A sheet-metal cover needs support 52 mm above a shelf, at two places on each of 2,000 cards a year. The shelf has a steel M3 nut pressed in from below, its thread running from 2.1 to 4.5 mm under the shelf's top face, in a 4.2 mm hole. A 0.5 mm washer covers that hole. At the top, an M3 screw reaches 6 mm down from the cover's underside. The edges of bare live metal come within 8.6 mm of the axis and must keep 5.5 mm of air. The worst push from above is 165 N.

Air sets the thickness: 8.6 less 5.5 leaves a radius of 3.1 mm. A 5 mm hexagon measures 2.9 mm to its corners and fits; a 5.5 mm one, at 3.2 mm, doesn't. Round the M3 thread about 14.6 mm² of steel is left, so 165 N gives some 11 MPa.

The body is 51.5 mm long, the gap less the washer. It is turned from free-cutting hexagon bar and zinc-plated, and the flats take a spanner. The top is tapped 8 mm deep for the 6 mm of screw.

The foot is a 6 mm stud in one piece with the body. It passes right through the nut and stands out 1 mm below. A relief 1.1 mm wide behind its thread lets the shoulder sit flat on the washer, which spreads the load round the 4.2 mm hole.

The model, in build123d:

```python
"""Cover post, upright; z = 0 is its shoulder, on the washer, 0.5 mm above the shelf's top face."""

from math import radians, tan
from build123d import *

BOARD_T = 1.6
PITCH = {2.5: 0.45, 3: 0.5, 4: 0.7, 5: 0.8}
WASHER = {3: (3.2, 7, 0.5), 4: (4.3, 9, 0.8), 5: (5.3, 10, 1)}  # ISO 7089
CONE_T = {3: 0.5, 4: 0.7, 5: 0.8}  # conical spring washers JIS B 1251 1L, pressed flat; free they are 0.25 to 0.3 higher
FOOT_L = 8
FOOT_H = FOOT_L + CONE_T[4]
DECK = FOOT_H + BOARD_T  # the parts side
BRIDGE_H = 30
SHEET = 3
LONG_POST = 82
FLANGE_Z, SHELF_Z = DECK + LONG_POST, DECK + BRIDGE_H  # undersides
TOP_Z, SHELF_TOP = FLANGE_Z + SHEET, SHELF_Z + SHEET
DRILL_PAST, MOUTH = 3, 0.3  # pitches drilled past a thread; chamfer of its mouth
RELIEF = {3: (2.2, 1.1), 4: (2.9, 1.6)}  # behind a stud: diameter, width
COVER_POST_AF, COVER_POST_THREAD, COVER_STUD = 5, 8, 6
COVER_POST = TOP_Z - SHELF_TOP - WASHER[3][2]  # it stands on a washer, which its stud holds captive
length = COVER_POST
af = COVER_POST_AF
d = 3
thread = COVER_POST_THREAD
stud = COVER_STUD
past = DRILL_PAST

core, drilled = (d - PITCH[d]) / 2, thread + past * PITCH[d]
bore = [(d / 2 + MOUTH, 0), (d / 2, MOUTH), (d / 2, thread), (core, thread), (core, drilled), (0, drilled + core * tan(radians(20)))]
corner = af / 2 * tan(radians(30))
neck, relief = RELIEF[d][0] / 2, RELIEF[d][1]
foot = [(0, -stud), (d / 2 - PITCH[d], -stud), (d / 2, PITCH[d] - stud), (d / 2, -relief), (neck, -relief), (neck, 0)] if stud else bore[::-1]
with BuildPart() as part:
    with BuildSketch(Plane.XZ):
        Polygon(*foot, (af / 2, 0), (af, corner), (af, length - corner), (af / 2, length), *[(r, length - z) for r, z in bore], align=None)
    revolve(axis=Axis.Z)
    with BuildSketch(Plane.XY.offset(-stud)):
        RegularPolygon(af / 2, 6, major_radius=False)
    extrude(amount=length + stud, mode=Mode.INTERSECT)

result = part.part
```
